Design the pin on which a patrol robot's sprung wheel arm swings 6 degrees each way. It passes through two steel lugs, each 6 mm thick with a reamed 12 mm hole, whose outer faces are 44 mm apart, and through two bronze bushes of 12 mm bore and 12 mm length in the arm between them, their middles 16 mm apart. Drive thrust and bumps at the wheel, whose middle lies 36 mm outboard of the arm's, put up to 300 N across it on damp indoor floors, the arm must come out for service, with room to draw the pin on the outer side, and four pins are needed a year.

Strength hardly matters here, though the wheel's offset loads the outer side most. The outer bush takes 300 / 2 + 300 × 36 / 16 = 825 N, which is 825 / (12 × 12) = 5.7 MPa, little for bronze that swings only 6 degrees. The outer lug, with 38 mm between the lugs' middles, takes 300 / 2 + 300 × 36 / 38 = 434 N. Over 112 mm² that is 3.9 MPa of shear, and 11 mm from the bush's middle it bends the pin with 434 × 11 / 168 = 28 MPa, where C45 yields above 300 MPa. The fit and the removal decide the shape.

I turn it from C45 bar to 11.95 mm, which leaves 0.05 mm of play in the bushes, and blacken it. An 18 mm head, 3 mm thick, stops it at the outer lug. At the far end a groove 9 mm in diameter and 1.15 mm wide takes a standard retaining clip. It starts 44.6 mm from the head, so the pin has 0.6 mm of end play over the lugs and the clip never clamps them. The pin runs on to 49 mm to leave a solid shoulder behind the groove, and a 1 mm chamfer leads it through four bores in line.

CAD program (CadQuery, mm):

```python
"""Pivot pin. Runs in the bushes with 0.05 of play."""

import cadquery as cq

PLATE_T = 6
ARM_T = 28
PIVOT_D = 12
LUG_GAP = 2
LUG_SPAN = ARM_T + 2 * LUG_GAP + 2 * PLATE_T

PIN_HEAD_D, PIN_HEAD_T, PIN_GROOVE_D, PIN_GROOVE_W, PIN_GROOVE_AT, PIN_L = 18, 3, 9, 1.15, LUG_SPAN + 0.6, LUG_SPAN + 5  # DIN 6799 9

r, groove = PIVOT_D / 2 - 0.025, PIN_GROOVE_D / 2

# Half a section (radius, height), to revolve about Z.
result = (
    cq.Workplane("XZ")
    .polyline([
        (0, -PIN_HEAD_T),
        (PIN_HEAD_D / 2, -PIN_HEAD_T),
        (PIN_HEAD_D / 2, 0),
        (r, 0),
        (r, PIN_GROOVE_AT),
        (groove, PIN_GROOVE_AT),
        (groove, PIN_GROOVE_AT + PIN_GROOVE_W),
        (r, PIN_GROOVE_AT + PIN_GROOVE_W),
        (r, PIN_L - 1),
        (r - 1, PIN_L),
        (0, PIN_L),
    ])
    .close()
    .revolve(360, (0, 0), (0, 1))
)
```
